The fixed body of an air slide guides two 12 mm pistons, 20 mm apart and 9 mm above its mounting face, at 0.7 MPa (proof 1.05 MPa). Measured from its rear face, with the front at 66 mm, 13 mm closures stop on cones starting 7.7 mm inside the rear and 12.7 mm inside the front, held by DIN 472 rings bearing 2.4 mm in; a 24.37 mm wide guide sits 16.5 mm up on M4 screws at 35 and 57.5 mm and a 2 mm pin at 43 mm, under a table passing 18 mm up. M5 mounting threads at 18 and 50 mm also pass M4 bolts, with 4 mm dowels 19 mm aside; M5 ports enter that side at 11 and 45 mm, with an M4 pair at 59.5 mm, 4 mm round switches fit the other, four M4 threads (20 x 8.5 mm) the rear, and a bumper hits the front with 400 N; 6,000 a year, indoors.

At 6,000 a year an extrusion die pays, so the switch grooves and underside reliefs come with the 6063-T6 profile. The rest is machined, and the bores are honed and hard anodised for the seals.

The thinnest wall under pressure, 1.0 mm, lies between a 13 mm end seat and the guide: 1.05 x 6.5 / 1.0 = 6.8 MPa at proof. A magnet can be read through the 1.9 to 2.6 mm beside the switch grooves. The 8 mm web between the bores takes all centre-line holes, leaving at least 1.25 mm beside them.

A 2.5 mm drilling through each port crosses the near bore and the web into the far bore, so no other opening needs a plug. The bores are at least 12.6 mm wide up to 12.5 mm from the rear, so piston seals pass the airway unsqueezed. Every edge a seal meets on its way in slopes at 30°.

The guide sits between milled shoulders 24.4 mm apart, which aim it.

The part in build123d (millimetres):

```python
"""Body."""

from collections import namedtuple
from math import radians, tan
from build123d import *

Tap = namedtuple("Tap", "d depth drilled")  # thread size, its depth, and the full-size depth of the tap drill
PITCH = {2: 0.4, 3: 0.5, 4: 0.7, 5: 0.8}
DRILL_POINT = 140
EDGE = 0.3
SEAL_LEAD = 30  # degrees, wherever a seal is pushed past an edge
LEAD_L = EDGE / tan(radians(SEAL_LEAD))
BORE_D = 12
BORE_X, BORE_Z = 10, 9
BODY_L, BODY_H = 66, 17.5
PORT_SIDE, GROOVE_SIDE = 24, -22
BODY_CORNER, BODY_BEVEL, DIE_R = 1, 3.8, 0.4
LEDGE_X, LEDGE_Z = 19, 17
CREST_X, VALLEY_X, VALLEY_Z, RIB_X = 17, 14.6, 16.4, 13
GUIDE_SEAT_W, GUIDE_SEAT_Z = 24.4, 16.5  # its two shoulders are milled to size, and aim the guide block
RELIEF_W, RELIEF_FLOOR_W, RELIEF_DEPTH, RELIEF_CROWN = 10.4, 8, 1.5, 0.5
SWITCH_D, SWITCH_MOUTH, SWITCH_X, SWITCH_Z = 4.2, 3, -19.8, (4.8, 10.8)  # for 4 mm round-groove cylinder switches
SEAT_D, REAR_SEAT_DEPTH, FRONT_SEAT_DEPTH = 13, 7.7, 12.7
RING_GROOVE_D, RING_GROOVE_W, RING_DEPTH = 13.6, 1.1, 2.4  # DIN 472 groove for a 13 mm bore; depth to its inner flank
PORT_Y, PORT_TAP = (11, 45), Tap(5, 4.8, 6.2)  # M5 x 0.8 air ports: extend, retract
AIRWAY_D, AIRWAY_DEPTH = 2.5, 28.6  # drilled through each port into both bores, so no mouth needs a plug
PASSAGE_D, PASSAGE_DEPTH = 12.6, 12.5  # the piston seals go in from the rear, and pass that airway unsqueezed
MOUNT_Y, MOUNT_TAP = (18, 50), Tap(5, 10, GUIDE_SEAT_Z + 1)
ADJUSTER_Z = (4.75, 13.25)
REAR_TAP_X, REAR_TAP = (0, 20), Tap(4, 6, 7.3)
ADJUSTER_Y, ADJUSTER_SEAT_W, ADJUSTER_SEAT_DEPTH, ADJUSTER_TAP = 59.5, 9, 0.5, Tap(4, 5, 6.3)
DOWEL_D, DOWEL_DEPTH, DOWEL_SLOT_L, BODY_DOWEL_X = 4, 4, 5, 19  # 4 H9 for ISO 2338 pins
DOWEL_PILOT_D = 3.8
DOWEL_PILOT_DEPTH = 4.6
BLOCK_SCREW_Y = (35, 57.5)
BLOCK_SCREW_HOLE, BLOCK_SCREW_BORE, BLOCK_SCREW_SINK = 4.5, 7.5, 4.4
PIN_D = 2
PIN_HOLE_DEPTH = 3.3
PIN_Y = 43  # one pin places the guide block along its seat
STEP_L = (SEAT_D - BORE_D) / 2 / tan(radians(SEAL_LEAD))  # the cone from seat to bore: lead-in and stop
ORING_BORE = 10.5
ORING_CORD = 1.5
GROOVE_LEAD_D = ORING_BORE + 2 * ORING_CORD  # a cone on the ring groove's unloaded flank leads the O-ring out of it
UP = (0, 0, 1)
DOWN = (0, 0, -1)
FRONT = (0, 1, 0)
REAR = (0, -1, 0)
RIGHT = (1, 0, 0)
SIDES = (-1, 1)


def across(y):
    """The cross-section plane at y: x across, the sketch's y up, its normal to the rear."""
    return Plane.XZ.offset(-y)


def half_section(points):
    """Half the section of a round piece, from (diameter, z) corners."""
    with BuildSketch(Plane.XZ) as section:
        with BuildLine():
            Polyline([(d / 2, z) for d, z in points], close=True)
        make_face()
    return section.sketch


def point_length(d, angle=DRILL_POINT):
    return d / 2 * tan(radians(90 - angle / 2))


def stepped_hole(*steps, mouth=EDGE, point=DRILL_POINT):
    """A hole below z = 0 of (diameter, depth) steps, with a chamfered mouth and a drill's point."""
    first = steps[0][0]
    corners, top = [(0, 0), *([(first + 2 * mouth, 0)] if mouth else [])], mouth
    for d, depth in steps:
        if depth > top:
            corners += [(d, -top), (d, -depth)]
            top = depth
    with BuildPart() as hole:
        revolve(half_section([*corners, (0, -top - point_length(corners[-1][0], point))]), Axis.Z)
    return hole.part


def tapped_hole(tap, point=DRILL_POINT):
    return stepped_hole((tap.d, tap.depth), (tap.d - PITCH[tap.d], tap.drilled), mouth=tap.d / 20, point=point)


def hole_mouth(d):
    """The chamfer where a through hole comes out."""
    return stepped_hole((d, 2 * EDGE), point=180)


def funnel(*corners):
    """A round hollow below z = 0 through (diameter, depth) corners."""
    with BuildPart() as hollow:
        revolve(half_section([(0, 0), *[(d, -depth) for d, depth in corners], (0, -corners[-1][1])]), Axis.Z)
    return hollow.part


def lead_length(wide, narrow):
    """The length of a seal's lead-in between two diameters."""
    return (wide - narrow) / 2 / tan(radians(SEAL_LEAD))


def cut_holes(hole, facing, places):
    """Sinks the hole into the piece being built, at places on a face that looks toward facing."""
    with Locations(*[Plane(place, z_dir=facing).location for place in places]):
        add(hole, mode=Mode.SUBTRACT)


def body_section(stock=0):
    """The extruded profile; stock lies on the mounting face, the guide's seat and its shoulders."""
    def relief(x):
        return [(x - RELIEF_W / 2, 0), (x - RELIEF_FLOOR_W / 2, RELIEF_DEPTH), (x, RELIEF_CROWN), (x + RELIEF_FLOOR_W / 2, RELIEF_DEPTH), (x + RELIEF_W / 2, 0)]

    crest_end, shoulder = -GROOVE_SIDE - BODY_BEVEL, GUIDE_SEAT_W / 2 - stock
    ridge = [(shoulder, GUIDE_SEAT_Z + stock), (shoulder, BODY_H), (RIB_X, BODY_H), (VALLEY_X, VALLEY_Z), (CREST_X, BODY_H), (crest_end, BODY_H)]
    with BuildSketch() as section:
        with BuildLine():
            Polyline(
                (GROOVE_SIDE, BODY_CORNER), (GROOVE_SIDE + BODY_CORNER + stock, -stock), (PORT_SIDE - BODY_CORNER - stock, -stock), (PORT_SIDE, BODY_CORNER),
                (PORT_SIDE, LEDGE_Z - BODY_CORNER), (PORT_SIDE - BODY_CORNER, LEDGE_Z), (LEDGE_X, LEDGE_Z),
                *ridge[::-1], *[(-x, z) for x, z in ridge], (GROOVE_SIDE, BODY_H - BODY_BEVEL), close=True)
        make_face()
        for side in SIDES:  # reliefs under the bores, crowned to keep the wall even
            a, b, crown, c, d = relief(side * BORE_X)
            with BuildLine():
                ThreePointArc(b, crown, c)
                Polyline(c, d, (d[0], -1), (a[0], -1), a, b)
            make_face(mode=Mode.SUBTRACT)
        with Locations(*[(SWITCH_X, z) for z in SWITCH_Z]):
            Circle(SWITCH_D / 2, mode=Mode.SUBTRACT)
            Rectangle(SWITCH_D, SWITCH_MOUTH, align=(Align.MAX, Align.CENTER), mode=Mode.SUBTRACT)
        fillet([v for v in section.vertices() if v.Y > RELIEF_CROWN and abs(abs(v.X) - shoulder) > 0.1], DIE_R)
    return section.sketch


def bore_end(seat_depth):
    """Half a bore's length below z = 0: lead-in, ring groove, second lead-in, seat and cone."""
    outer_flank = RING_DEPTH - RING_GROOVE_W
    return funnel((SEAT_D + 2 * EDGE, 0), (SEAT_D, LEAD_L), (SEAT_D, outer_flank), (RING_GROOVE_D, outer_flank), (RING_GROOVE_D, RING_DEPTH),
                  (GROOVE_LEAD_D, RING_DEPTH), (SEAT_D, RING_DEPTH + lead_length(GROOVE_LEAD_D, SEAT_D)),
                  (SEAT_D, seat_depth), (BORE_D, seat_depth + STEP_L), (BORE_D, BODY_L / 2))


def dowel_slot():
    """The locating slot below z = 0, along y, with its chamfer."""
    with BuildPart() as slot:
        with BuildSketch():
            SlotOverall(DOWEL_SLOT_L, DOWEL_D, rotation=90)
        extrude(amount=-DOWEL_DEPTH)
        with BuildSketch():
            SlotOverall(DOWEL_SLOT_L + 2 * EDGE, DOWEL_D + 2 * EDGE, rotation=90)
        extrude(amount=-EDGE, taper=45)
    return slot.part


with BuildPart() as body:
    extrude(across(BODY_L) * body_section(), BODY_L, dir=REAR)
    # Bores, with a seat and a ring groove at each end
    for y, facing, seat_depth in ((0, REAR, REAR_SEAT_DEPTH), (BODY_L, FRONT, FRONT_SEAT_DEPTH)):
        cut_holes(bore_end(seat_depth), facing, [(side * BORE_X, y, BORE_Z) for side in SIDES])
    cut_holes(funnel((PASSAGE_D, 0), (PASSAGE_D, PASSAGE_DEPTH), (BORE_D, PASSAGE_DEPTH + lead_length(PASSAGE_D, BORE_D))), REAR, [(side * BORE_X, 0, BORE_Z) for side in SIDES])
    # Port side
    for hole in (tapped_hole(PORT_TAP), stepped_hole((AIRWAY_D, AIRWAY_DEPTH))):
        cut_holes(hole, RIGHT, [(PORT_SIDE, y, BORE_Z) for y in PORT_Y])
    with Locations((PORT_SIDE, ADJUSTER_Y, BODY_H / 2)):
        Box(2 * ADJUSTER_SEAT_DEPTH, ADJUSTER_SEAT_W, BODY_H, mode=Mode.SUBTRACT)
    cut_holes(tapped_hole(ADJUSTER_TAP), RIGHT, [(PORT_SIDE - ADJUSTER_SEAT_DEPTH, ADJUSTER_Y, z) for z in ADJUSTER_Z])
    # Rear face
    cut_holes(tapped_hole(REAR_TAP), REAR, [(x, 0, z) for x in REAR_TAP_X for z in ADJUSTER_Z])
    # Underside
    cut_holes(tapped_hole(MOUNT_TAP), DOWN, [(0, y, 0) for y in MOUNT_Y])
    cut_holes(stepped_hole((BLOCK_SCREW_BORE, BLOCK_SCREW_SINK), (BLOCK_SCREW_HOLE, BODY_H)), DOWN, [(0, y, 0) for y in BLOCK_SCREW_Y])
    cut_holes(stepped_hole((DOWEL_D, DOWEL_DEPTH), (DOWEL_PILOT_D, DOWEL_PILOT_DEPTH)), DOWN, [(BODY_DOWEL_X, MOUNT_Y[1], 0)])
    with Locations(Location((BODY_DOWEL_X, MOUNT_Y[0], 0), (180, 0, 0))):
        add(dowel_slot(), mode=Mode.SUBTRACT)
    # Guide seat
    cut_holes(stepped_hole((PIN_D, PIN_HOLE_DEPTH)), UP, [(0, PIN_Y, GUIDE_SEAT_Z)])
    cut_holes(hole_mouth(MOUNT_TAP.d - PITCH[MOUNT_TAP.d]), UP, [(0, y, GUIDE_SEAT_Z) for y in MOUNT_Y])

result = body.part
```
